The housing at the end of each arm of a spraying drone carries one motor and its speed controller. Origin: rotor axis and arm axis; x outward, z up.

- Arm: carbon tube, 35 mm outside, ending at x = -68. A separate cap closes over it with M3 screws at x = -106 and -90, y = ±23.
- Motor: a round spigot of 82.9 mm rests at z = 16; M4 threads in its underside at radius 36, at 55, 125, 235 and 305 degrees. Its 88 mm flange starts at z = 22.
- Controller: 60 x 34 x 15 mm, centred at x = -4, with an M4 thread underneath at x = 0. It sheds about 30 W. Plugs on its lid stand 8 mm high and must be reachable once the motor is off; the supply and signal leads come through the tube, the three phase leads from the motor above.
- Four of the six carry a nozzle support below: flange 50 mm across at z = -22, M3 screws at radius 19, at 45 degrees and every 90.
- 150 N thrust, 6 N m torque; rain and hosing.
- 2,400 a year.

One piece has to join tube, motor and controller and lead heat away, so it is milled from a 6061-T6 block, from above, below and the tube's end.

An open dish of 88 mm with 2.5 mm walls takes the motor's spigot in an 83 mm bore. Four 12 mm posts carry it at z = 16; their screws enter from below, in 8 mm counterbores. With the motor lifted off, the plugs lie open.

Below the dish a narrow keel holds the controller. One countersunk M4 screw draws it onto the floor at z = -17.5, so its heat goes straight into metal in the airstream. There a 52 mm boss makes the floor 4.5 mm thick, enough thread for the nozzle support's M3 screws. All six pods have these holes, so they are interchangeable.

The tube lies in a half cradle 47 mm long. Its end meets a shoulder where the bore drops to 33 mm, the passage for the leads. The nose is pocketed to save weight, and a 2.5 mm hole drains the keel.

The part in CadQuery (millimetres):

```python
"""Pod."""

from math import cos, radians, sin, tan
import cadquery as cq

CLEAR = {3: 3.4, 4: 4.5, 5: 5.5}
TUBE_D = 35
SPLIT = 0.4                                     # a clamp's half stops this far short of the tube's middle
POD_D, POD_Z, POD_ROOM, POD_FLOOR, POD_SEAT = 88, (-5, 18), 83, -3, 16
KEEL_W, KEEL_Z, KEEL_ROOM, KEEL_FLOOR = 42, -20, (64, 38), -17.5
NOSE = [(30, 28), (54, 18)]
NOSE_START, NOSE_SLOPE, NOSE_CHAMFER = 29, 22, 3
BOSS_D, BOSS_Z = 52, -22
CRADLE_X, CRADLE = (-115, -68), [(27, SPLIT), (27, 6), (9, 20)]
CAP_SCREWS = [(x, y) for x in (-106, -90) for y in (-23, 23)]
NOSE_ROOM, NOSE_FLOOR, POD_DRAIN = (10, 39, 34), -13, (-34.5, 2.5)  # from, to and width of a pocket that saves weight; place and size of the drain
PASSAGE_D = 33
MOTOR_SCREW_R, MOTOR_SCREW_Z, MOTOR_POST_D = 36, -1, 12
MOTOR_SCREWS = [(MOTOR_SCREW_R * cos(radians(a)), MOTOR_SCREW_R * sin(radians(a))) for a in (55, 125, 235, 305)]
ESC_X = -4
DROP_SCREW_R = 19
DROP_SCREWS = [(DROP_SCREW_R * cos(radians(a)), DROP_SCREW_R * sin(radians(a))) for a in (45, 135, 225, 315)]

HEADS = {"ISO4762": {3: (5.5, 3), 4: (7, 4), 5: (8.5, 5)}, "ISO7380": {3: (5.7, 1.65), 4: (7.6, 2.2), 5: (9.5, 2.75)}, "ISO10642": {3: (6.72, 1.86), 4: (8.96, 2.48)}}


def level(z):
    """A workplane at that height."""
    return cq.Workplane("XY", origin=(0, 0, z))


def pod_plan(dish):
    """The pod from above with its dish, or its keel alone."""
    (x0, y0), (x1, y1) = NOSE
    half = [(CRADLE_X[0], CRADLE[0][0]), (CRADLE_X[1] + 2, CRADLE[0][0]), (CRADLE_X[1] + 10, KEEL_W / 2), (x0 - 10, KEEL_W / 2), (x0, y0), (x1, y1)]
    outline = [(x, -y) for x, y in half] + half[::-1]
    corners = cq.selectors.BoxSelector((CRADLE_X[1], -POD_D, -1), (x1 - 1, POD_D, 1))
    return (
        cq.Sketch()
        .polygon(outline + outline[:1])
        .circle((POD_D if dish else BOSS_D) / 2)
        .clean()
        .vertices(corners)
        .fillet(6.5)
        .reset()
    )


def pod_room():
    return (
        cq.Sketch()
        .circle(POD_ROOM / 2)
        .push(MOTOR_SCREWS)
        .circle(MOTOR_POST_D / 2, mode="s")
        .reset()
        .clean()
        .vertices()
        .fillet(4.5)
        .reset()
    )


def keel_room():
    height = POD_FLOOR - KEEL_FLOOR
    room = level(KEEL_FLOOR).center(ESC_X, 0).rect(*KEEL_ROOM).extrude(height).edges("|Z").fillet(6.5)
    return room.union(level(KEEL_FLOOR).circle(BOSS_D / 2 - 2.5).extrude(height))


def nose_room():
    start, end, wide = NOSE_ROOM
    return (
        level(NOSE_FLOOR)
        .center((start + end) / 2, 0)
        .rect(end - start, wide)
        .extrude(POD_FLOOR - NOSE_FLOOR)
        .edges("|Z")
        .fillet(6.5)
    )


PASSAGE_END = ESC_X - KEEL_ROOM[0] / 2 + 2

mouth, neck = CRADLE_X
tip = NOSE[1][0]

# body
pod = level(POD_Z[0]).placeSketch(pod_plan(True)).extrude(POD_Z[1] - POD_Z[0])
pod = pod.union(level(KEEL_Z).placeSketch(pod_plan(False)).extrude(POD_Z[0] - KEEL_Z))
pod = pod.union(level(BOSS_Z).circle(BOSS_D / 2).extrude(KEEL_Z - BOSS_Z))

# lower half of the tube clamp
pod = pod.cut(cq.Workplane("YZ", origin=(mouth, 0, 0)).rect(POD_D, POD_D).extrude(neck - mouth))
half = [(y, -z) for y, z in CRADLE]
section = half + [(-y, z) for y, z in half[::-1]]
pod = pod.union(cq.Workplane("YZ", origin=(mouth, 0, 0)).polyline(section).close().extrude(neck - mouth))

# nose
ramp = [(NOSE_START, KEEL_Z), (tip + 1, KEEL_Z), (tip + 1, KEEL_Z + (tip + 1 - NOSE_START) * tan(radians(NOSE_SLOPE)))]
edge = [(tip - NOSE_CHAMFER, POD_Z[1]), (tip, POD_Z[1] - NOSE_CHAMFER), (tip, POD_Z[1])]
for points in (ramp, edge):
    pod = pod.cut(cq.Workplane("XZ").polyline(points).close().extrude(POD_D / 2, both=True))

# tube and passage
pod = pod.cut(cq.Workplane("YZ", origin=(mouth, 0, 0)).circle(TUBE_D / 2).extrude(neck - mouth))
pod = pod.cut(cq.Workplane("YZ", origin=(neck, 0, 0)).circle(PASSAGE_D / 2).extrude(PASSAGE_END - neck))

# rooms
pod = pod.cut(level(POD_SEAT).circle(POD_ROOM / 2).extrude(POD_Z[1] - POD_SEAT))
pod = pod.cut(level(POD_FLOOR).placeSketch(pod_room()).extrude(POD_SEAT - POD_FLOOR))
pod = pod.cut(keel_room())
pod = pod.cut(nose_room())

# drain and screws
pod = pod.cut(level(KEEL_Z).center(POD_DRAIN[0], 0).circle(POD_DRAIN[1] / 2).extrude(KEEL_FLOOR - KEEL_Z))
pod = (
    pod.faces("<Z")
    .workplane(origin=(0, 0, BOSS_Z))
    .cskHole(CLEAR[4], HEADS["ISO10642"][4][0], 90, depth=KEEL_FLOOR - BOSS_Z)
)
pod = pod.cut(level(POD_Z[0]).pushPoints(MOTOR_SCREWS).circle(CLEAR[4] / 2).extrude(POD_SEAT - POD_Z[0]))
pod = pod.cut(level(POD_Z[0]).pushPoints(MOTOR_SCREWS).circle(8 / 2).extrude(MOTOR_SCREW_Z - POD_Z[0]))
pod = pod.cut(level(BOSS_Z).pushPoints(DROP_SCREWS).circle(3 / 2).extrude(KEEL_FLOOR - BOSS_Z))
pod = pod.cut(level(KEEL_Z).pushPoints(CAP_SCREWS).circle(3 / 2).extrude(-KEEL_Z))

result = pod
```
